- Soft surface under the fingers on the hard PC-ABS grip of a car charging connector.
- Datum: the grip's axis, 0 at its nose end.
- Grip section: 33.6 mm wide at 25 mm and 30.6 mm at 102 mm. Its underside lies 20 mm below the axis at 25 mm and 16 mm below at 102 mm; its widest line runs 1 to 2 mm above the axis.
- Recess in the grip: 0.5 mm deep, from 18 to 104 mm along the underside. It wraps up both sides to between 1 and 3.5 mm below the axis.
- Load: 100 N along the grip when the connector is pushed in or pulled out.
- Used outdoors with wet or gloved hands, -10 to 40 °C.
- 30,000 a year.

Wet hands have to pass 100 N to the grip, so its underside gets a TPU skin. I inject it straight into the handle's recess, where it bonds to the PC-ABS. That saves gluing a thin, curved pad by hand.

The bond has an easy task. The underside alone offers about 85 x 30 = 2,550 mm², so 100 N is 0.04 MPa of shear. The edges are what usually start to peel, and here they are buried 0.5 mm deep.

The skin stands 0.8 mm proud of the hard plastic, so the fingers meet rubber first. That makes it 1.3 mm thick.

Its upper edges stay below the grip's widest line, but they are ledges that face up and stand 0.8 mm proud, and the front end leans back 22°. A mould that drew off downward would catch on both. All the edges run straight across the grip, so the mould has to part along the middle of the underside. Its two halves then draw off sideways without an undercut.

CAD program (build123d, mm):

```python
"""Lower grip.

Drawn in the connector's place, not from the grip's datum: z points toward the car, 0 at the connector's front rim, and y up.
The grip's axis starts at z = -97 and slopes down from there, 30 degrees from -z toward -y.
"""

from functools import cache
from math import cos, hypot, radians, sin
from build123d import *

GATE_ROOM = 0.6  # for the stub that a gate leaves
COLLAR_Z = -38
MOUTH_Z = COLLAR_Z - GATE_ROOM  # the handle's front end, clear of the part ahead of it
GRIP_Z = -97
GRIP_ANGLE = 30
GRIP_L = 126
HANDLE = [(MOUTH_Z, 0, 0, 35, 35, 28), (-50, 0, 0, 34.6, 34.6, 27.6), (-62, 0, 0, 33.9, 33.9, 27.2),
          (-74, 0, 0, 33, 33, 26.7), (-86, 0, 0, 31.6, 31.6, 26.2), (-93, -0.5, 1, 29, 29, 25.5),
          (-98, -2.5, 8, 22, 24.5, 24), (-107, -6, 18, 18.3, 22.3, 24), (-119, -11.5, 26, 16.8, 21, 26),
          (-133, -18.5, 30, 16.5, 20.7, 30), (-147, -26.5, 30, 16.5, 20.5, 30), (-161, -34.5, 30, 16.3, 20, 30),
          (-174, -42.5, 30, 15.9, 18.8, 30), (-186, -50, 30, 15.3, 17.2, 30), (-197, -57, 30, 14.5, 15.3, 30),
          (GRIP_Z - GRIP_L * cos(radians(GRIP_ANGLE)), -GRIP_L * sin(radians(GRIP_ANGLE)), GRIP_ANGLE, 13.5, 13.5, 30)]
LOWER_PANEL = ((12, -36, 0), (25, -3.5, 7), (60, -1, 200), (103, -3, 11), (105, -36, 0))
GRIP_PROUD, GRIP_SUNK = 0.8, 0.5
GRIP = Pos(0, 0, GRIP_Z) * Rot(-GRIP_ANGLE, 0, 0) * Rot(0, 180, 0)  # z runs down the grip
GRIP_SIDE = Plane(origin=(0, 0, 0), x_dir=(0, 0, 1), z_dir=(-1, 0, 0))


def rounded(corners):
    with BuildSketch() as s:
        with BuildLine():
            Polyline([c[:2] for c in corners], close=True)
        make_face()
        for x, y, r in corners:
            if r:
                fillet(s.vertices().sort_by_distance((x, y, 0))[0], r)
    return s.face()


@cache
def handle_form(inset=0):
    """The handle as a solid, inset from its skin."""
    rows = [[u + share * (v - u) for u, v in zip(a, b)] for a, b in zip(HANDLE, HANDLE[1:]) for share in (0.25, 0.75)]
    rows, wires = [HANDLE[0], *rows, HANDLE[-1]], []
    for k, (z, y, tilt, wide, high, flat) in enumerate(rows):
        before, after = rows[max(k - 2, 0)], rows[min(k + 2, len(rows) - 1)]
        less = inset * hypot(1, (before[4] - after[4]) / (before[0] - after[0]))
        points = []
        for t in (radians(a) for a in range(-90, 270, 10)):
            oval = hypot(cos(t) / (wide - less), sin(t) / (high - less))
            r = (oval ** 30 + (max(sin(t) + 0.02 * abs(cos(t)), 0) / (flat - less)) ** 30) ** (-1 / 30)
            points.append(Vector(r * cos(t), r * sin(t)))
        wires.append(Pos(0, y, z) * Rot(-tilt, 0, 0) * Wire([Edge.make_spline(points, periodic=True, parameters=list(range(37)))]))
    return Solid.make_loft(wires)


def panel(corners, reach=30):
    """The room of a grip panel, right across the handle; its two ends run on outward by reach."""
    first, last = ((*(Vector(a[:2]) + (Vector(a[:2]) - b[:2]).normalized() * reach),) for a, b in (corners[:2], corners[:-3:-1]))
    with BuildPart() as p:
        extrude(GRIP * (GRIP_SIDE * rounded([first, *corners[1:-1], last])), reach, both=True)
    return p.part


corners = LOWER_PANEL

with BuildPart() as p:
    add(panel(corners))
    add(handle_form(-GRIP_PROUD), mode=Mode.INTERSECT)
    add(handle_form(GRIP_SUNK), mode=Mode.SUBTRACT)

result = p.part
```
